- Locks the length of a telescopic tripod leg; a thumb presses it to let the leg slide.
- Datum: the button's own axis, z outward from the leg's centre line.
- It sits in a well in the lower leg, 10.0 mm diameter at the floor (z = -4.5) and 10.4 at the top. A cross slot there, 3.4 × 13.6 mm, runs from z = -3.5 to 1.9.
- The upper leg slides over it: underside at z = 2.1, outer face at z = 4.5, with a lengthwise slot 10 mm wide. Notches beside the slot are 3.2 long, 13.4 across overall, and end at z = 3.4.
- Spring from the well floor: 5.5 mm outside, 10.5 mm long at rest, 8.7 when pressed; 6.4 to 9.3 N.
- A thumb rest beside it ends at z = 7.5.
- The leg pushes lengthwise with about 10 N at worst.
- Dry, no lubricant, 300,000 a year.

Sliding dry, without lubricant, suits acetal. It is moulded in one piece, parted under the teeth.

The body is 9.6 mm across, which clears both the 10 mm slot and the well. A cross bar, 3 mm long and 13 mm wide, forms a tooth on each side. Each tooth catches 1.5 mm beside the slot and 1.3 mm deep, so 10 N bears on 2 × 1.5 × 1.3 = 3.9 mm², or 2.6 MPa.

The bottom rim stands 1.8 mm above the well's floor. That is the press: 1.3 mm frees the teeth, 0.5 mm is margin, and then the rim lands. A blind bore from below houses the spring up to z = 6 and leaves 1.5 mm of top.

The top is level with the thumb rest and stays 1.2 mm above the leg's face when fully pressed. Two shallow ring grooves give the thumb some grip.

The model, in OpenSCAD:

```openscad
// Lock button.

$fn = 96;

DRAFT = 1;
PLAY = 0.2;  // between mouldings that slide, nest or latch
SEAM_Z = -3.5;
ROOF_Z = 2.1;
SLOT_W = 10;
BUTTON_D = SLOT_W - 2 * PLAY;
BUTTON_TOP = 7.5;
NOTCH_H = 1.3;
TOOTH_L = 3;
TOOTH_SPAN = 13;
PRESS = 1.8;
WELL_Z = -4.5;
SPRING_D = 5.5;
SPRING_L = 10.5;

low = WELL_Z + PRESS;
shoulder = SEAM_Z + PRESS + PLAY;
fillet_r = 0.6;
eps = 0.01;

// Radius of a drafted pin or hole, at a height from its full size d.
function post_r(d, height) = d / 2 - height * tan(DRAFT);

// Widest at the shoulder, drafted both ways, with a rounded top edge.
module body() {
    steps = 12;
    arc_x = post_r(BUTTON_D, BUTTON_TOP - fillet_r - shoulder)
        - fillet_r / cos(DRAFT);
    arc_z = BUTTON_TOP - fillet_r;

    rotate_extrude()
        polygon(concat(
            [
                [0, low],
                [post_r(BUTTON_D, shoulder - low), low],
                [BUTTON_D / 2, shoulder]
            ],
            [
                for (i = [0 : steps])
                    let (a = DRAFT + (90 - DRAFT) * i / steps)
                    [arc_x + fillet_r * cos(a), arc_z + fillet_r * sin(a)]
            ],
            [[0, BUTTON_TOP]]
        ));
}

module teeth() {
    height = ROOF_Z + NOTCH_H - shoulder;
    inset = height * tan(DRAFT);

    translate([0, 0, shoulder])
        linear_extrude(
            height = height,
            scale = [1 - 2 * inset / TOOTH_L, 1 - 2 * inset / TOOTH_SPAN]
        )
            square([TOOTH_L, TOOTH_SPAN], center = true);
}

module spring_bore() {
    d = SPRING_D + 0.8;
    height = WELL_Z + SPRING_L - low;

    translate([0, 0, low - eps])
        cylinder(h = height + eps, r1 = post_r(d, -eps), r2 = post_r(d, height));
}

module button() {
    difference() {
        union() {
            body();
            teeth();
        }
        spring_bore();
        for (radius = [1.4, 3.1])
            translate([0, 0, BUTTON_TOP + 0.2])
                rotate_extrude()
                    translate([radius, 0])
                        circle(r = 0.5, $fn = 48);
    }
}

button();
```
